A drone's propeller motor turns on this shaft at up to 7,400 rpm, and the propeller's 22 N of thrust tries to lift it out of its bearings. Measured upward from the motor's mounting face, two bearings of 4 mm bore sit at 0 to 4 mm and 12.5 to 16.5 mm, the rotor's 3.97 mm bore runs from 16.5 to 22 mm, and above that the propeller's hub has a 6 mm centre hole, 11.4 mm deep, which the shaft should centre. Below the face there is a 10 mm hole and 4.5 mm of depth before the arm's tube; the motor works outdoors, and 720 shafts are needed a year.

One piece has to locate the rotor, hold it down and centre the propeller. The shaft is 3.99 mm in diameter: a close slide in the bearings and a 0.02 mm press in the rotor.

A 5.96 mm head, 2 mm thick, sits on top of the rotor. It stops the rotor lifting off and fits the propeller's 6 mm hole. At the other end a groove 3.2 mm in diameter takes an E-clip under the lower bearing. Thrust on the groove's section is 22 / 8.0 = 2.7 MPa, so the small neck is no concern. The end stands 2 mm below the mounting face, inside the free depth.

420 stainless resists outdoor damp and can be hardened. The shaft is turned against the tailstock, hardened to 50 HRC and ground where the bearings run.

The part in CadQuery (millimetres):

```python
"""Motor shaft."""

import cadquery as cq

EDGE = 0.3
CLIP_GROOVE = 3.2
CLIP_W = 0.7
BELL_TOP = 22
SHAFT_D, SHAFT_SLIP, SHAFT_END, SHAFT_HEAD_D, SHAFT_HEAD_H = 4, 0.01, -2, 6, 2


def turned(points):
    """Round piece, from the (radius, z) points of its half section."""
    return cq.Workplane("XZ").polyline(points).close().revolve(360, (0, 0), (0, 1))


r, head, top = (SHAFT_D - SHAFT_SLIP) / 2, SHAFT_HEAD_D / 2 - 0.02, BELL_TOP + SHAFT_HEAD_H
shaft = turned([(0, SHAFT_END), (r - EDGE, SHAFT_END), (r, SHAFT_END + EDGE), (r, -CLIP_W), (CLIP_GROOVE / 2, -CLIP_W), (CLIP_GROOVE / 2, 0),
                (r, 0), (r, BELL_TOP), (head, BELL_TOP), (head, top - EDGE), (head - EDGE, top), (0, top)])

result = shaft
```
